A threaded stud winds out of a rotating sleeve in a brake tool, and users will keep winding. This part keeps the stud from leaving the sleeve.

- It sits in the end of the stud, in an M6 x 1 thread 8.5 mm deep with a mouth countersunk to 7 mm.
- The stud runs in a left-hand M14 x 2 thread in the sleeve, whose crests leave a hole of about 12 mm. At the thread's inner end is a flat step, where the bore widens to about 20 mm. The part must catch on that step.
- With the tool closed, it lies in a blind bore 15.5 mm wide. The bore's floor comes as near as 3.7 mm to the stud's end face.
- It is fitted with a key, down that wider bore.
- Worst pull: 12.4 kN, when someone hauls on the handle at full opening.
- Needed: 20,000 a year, greased, never removed.

The catch has to be wider than the 12 mm hole and narrower than the 15.5 mm bore. A 15 mm head overlaps the step by about 1.5 mm all round. At 3.5 mm high it stays clear of the floor.

The M6 thread has a stress area of 20.1 mm², so 12.4 kN makes 620 MPa. The pull also rubs the head on the step: at a friction of 0.12 and a mean radius of 6.7 mm that is 10 N m, which twists the thread with 390 MPa of shear. Together they make about 920 MPa. That needs 42CrMo4, quenched and tempered, with a yield of about 1,100 MPa.

The 4 mm hexagon socket is 2 mm deep and lies within the shank's diameter. The ring of head that carries the pull therefore keeps its full height.

A neck 5.35 mm across and 1 mm long, with a 0.3 mm radius under the head, ends the thread. The shank is 7 mm long and tapers to 4.5 mm across at its tip, to find the hole at the bottom of the sleeve.

The screw is headed from wire and its thread rolled before hardening. Thread locker holds it. As the stud's thread is left-hand, the step drags the head clockwise at full opening, which tightens the screw.

CAD program (CadQuery, mm):

```python
"""Stop screw."""

import math

import cadquery as cq

STOP_D, STOP_L, STOP_PITCH, STOP_TIP = 6, 7, 1, 4.5
STOP_NECK = STOP_D - 0.65 * STOP_PITCH
STOP_HEAD_D, STOP_HEAD_H, STOP_KEY, STOP_SOCKET = 15, 3.5, 4, 2
RIM_R = 0.3  # of headed rims


def hex_socket(top, key, depth):
    return (
        cq.Workplane("XY", origin=(0, 0, top))
        .polygon(6, key / math.cos(math.pi / 6))
        .extrude(-depth)
    )


shank = STOP_D

head = (
    cq.Workplane("XY")
    .circle(STOP_HEAD_D / 2)
    .extrude(STOP_HEAD_H)
    .union(cq.Workplane("XY").circle(STOP_NECK / 2).extrude(-STOP_PITCH))
    .edges("%CIRCLE and (not <Z)")
    .fillet(RIM_R)
)

thread = (
    cq.Workplane("XY", origin=(0, 0, -STOP_PITCH))
    .circle(shank / 2)
    .extrude(-(STOP_L - STOP_PITCH))
    .edges("<Z")
    .chamfer((shank - STOP_TIP) / 2)
)

result = head.union(thread).cut(hex_socket(STOP_HEAD_H, STOP_KEY, STOP_SOCKET))
```
